We need one mount a year for the two steering servos in a model submarine's dry rack.

Datum: the hull's axis, with x forward from the mount's rear end; y is port, z up.
- Two M3 rods run along x at y = ±23, z = 4. Tubular spacers, 5 mm outside and 3.2 mm bore, butt against the mount at x = 0 and x = 19 and clamp it with 250 N a rod.
- Servo cases are 22.8 × 12.2 mm. Screw holes are 27.8 mm apart, with the output axis 8.6 mm from one of them. The lever's mid-plane is 14.25 mm from the ears' seat.
- Rudder servo: axis vertical at x = 9, y = 0; lever below, mid-plane at z = −15.5; long end to starboard.
- Plane servo: axis athwartships at x = 28, z = −5.5; lever to starboard, mid-plane at y = −12.5; long end up.

Each lever pulls up to 18 N. Everything must pass a 54 mm ring, and a servo must slide in with its lead attached.

Two servos at right angles need two seats square to each other, tied to both rods. Printed in PA12 that is one piece, with no mould and no brackets to line up.

The levers fix the seats. A shelf has its underside at z = −15.5 + 14.25 = −1.25, and the rudder servo hangs from it. An upright wall has its starboard face at y = −12.5 + 14.25 = 1.75 for the plane servo. Both are 6 mm thick, so 2 × 8 mm tapping screws bite 5.5 mm past the ears, in 1.5 mm pilot holes. The windows have 0.5 mm of play. One is open to the rear and the other to the front, so each servo slides in with its lead. A gusset joins wall and shelf.

The sleeves on the rods are 19 mm long and 6.6 mm across. Under a spacer's end the contact is 10.6 mm², so 250 N press with 24 MPa. Nylon will settle under that, and the clamp needs a spring washer to follow it.

The model, in FreeCAD:

```python
"""Servo cradle."""

import FreeCAD as App
import Part
from FreeCAD import Vector

CLEARANCE_HOLE = {2: 2.2, 2.5: 2.9, 3: 3.4, 4: 4.2}
PLANE_Z = -5.5
ARM = 10
ARM_T = 1.5
ROD_Z = PLANE_Z - ARM
PLANE_ROD_Y = -12.5
RUDDER_SERVO_X, PLANE_SERVO_X = 248, 267
SERVO_L = 22.8
SERVO_W = 12.2
SERVO_HOLE_PITCH = 27.8
SERVO_UP = 6.8
SERVO_AXIS = 6.1
SERVO_BOSS_H = 4
SPLINE_H = 3
HORN_CAP = 1.2
SERVO_MID = SERVO_AXIS - SERVO_L / 2
SERVO_HOLES = (SERVO_MID - SERVO_HOLE_PITCH / 2, SERVO_MID + SERVO_HOLE_PITCH / 2)
SPLINE_TOP = SERVO_UP + SERVO_BOSS_H + SPLINE_H
HORN_LEVEL = SPLINE_TOP + HORN_CAP - ARM_T / 2
CRADLE_X, CRADLE_L, CRADLE_T, CRADLE_BAR, CRADLE_SLEEVE, CRADLE_PILOT, WINDOW_PLAY = 239, 19, 6, 3, 6.6, 1.5, 0.5
TANK_Z = 4
SIDE_RODS = ((-23, TANK_Z), (23, TANK_Z))

X, Y, Z = Vector(1, 0, 0), Vector(0, 1, 0), Vector(0, 0, 1)

shelf_z, wall_y = ROD_Z + HORN_LEVEL, PLANE_ROD_Y + HORN_LEVEL
rudder, plane, window = RUDDER_SERVO_X - CRADLE_X, PLANE_SERVO_X - CRADLE_X, (SERVO_W + WINDOW_PLAY, SERVO_L + WINDOW_PLAY)
wall_from, wall_to = CRADLE_L - 1, plane + CRADLE_BAR

# shelf: the rudder servo hangs in it upside down, and slides out to the rear
shelf_w = CRADLE_L - rudder + CRADLE_BAR - 0.5
shelf = Part.makeBox(shelf_w, 2 * SIDE_RODS[1][0], CRADLE_T, Vector(CRADLE_L - shelf_w, -SIDE_RODS[1][0], shelf_z))
shelf = shelf.cut(Part.makeBox(window[0], window[1], CRADLE_T, Vector(rudder - window[0] / 2, SERVO_MID - window[1] / 2, shelf_z)))
for y in SERVO_HOLES:
    shelf = shelf.cut(Part.makeCylinder(CRADLE_PILOT / 2, CRADLE_T, Vector(rudder, y, shelf_z), Z))

# wall: the plane servo lies in it on its side, and slides out to the front
wall_mid = PLANE_Z - SERVO_MID
wall_h = SERVO_HOLE_PITCH + 2 * CRADLE_BAR
wall = Part.makeBox(wall_to - wall_from, CRADLE_T, wall_h, Vector(wall_from, wall_y, wall_mid - wall_h / 2))
corners = [e for e in wall.Edges if e.BoundBox.XLength < 0.01 and e.BoundBox.ZLength < 0.01]
wall = wall.makeFillet(CRADLE_BAR - 1, corners)
wall = wall.cut(Part.makeBox(window[0], CRADLE_T, window[1], Vector(plane - window[0] / 2, wall_y, wall_mid - window[1] / 2)))
for z in SERVO_HOLES:
    wall = wall.cut(Part.makeCylinder(CRADLE_PILOT / 2, CRADLE_T, Vector(plane, wall_y, PLANE_Z - z), Y))

# gusset
points = [(wall_y, -2 * CRADLE_T), (3 * CRADLE_T, shelf_z), (3 * CRADLE_T, shelf_z + CRADLE_T), (wall_y, 2 * CRADLE_T)]
profile = Part.makePolygon([Vector(wall_from, y, z) for y, z in points + points[:1]])
gusset = Part.Face(profile).extrude(X * CRADLE_BAR)

sleeves = [Part.makeCylinder(CRADLE_SLEEVE / 2, CRADLE_L, Vector(0, y, z), X) for y, z in SIDE_RODS]
cradle = shelf.multiFuse([wall, gusset] + sleeves)
for y, z in SIDE_RODS:
    cradle = cradle.cut(Part.makeCylinder(CLEARANCE_HOLE[3] / 2, CRADLE_L, Vector(0, y, z), X))

result = cradle.removeSplitter()
Part.show(result)
```
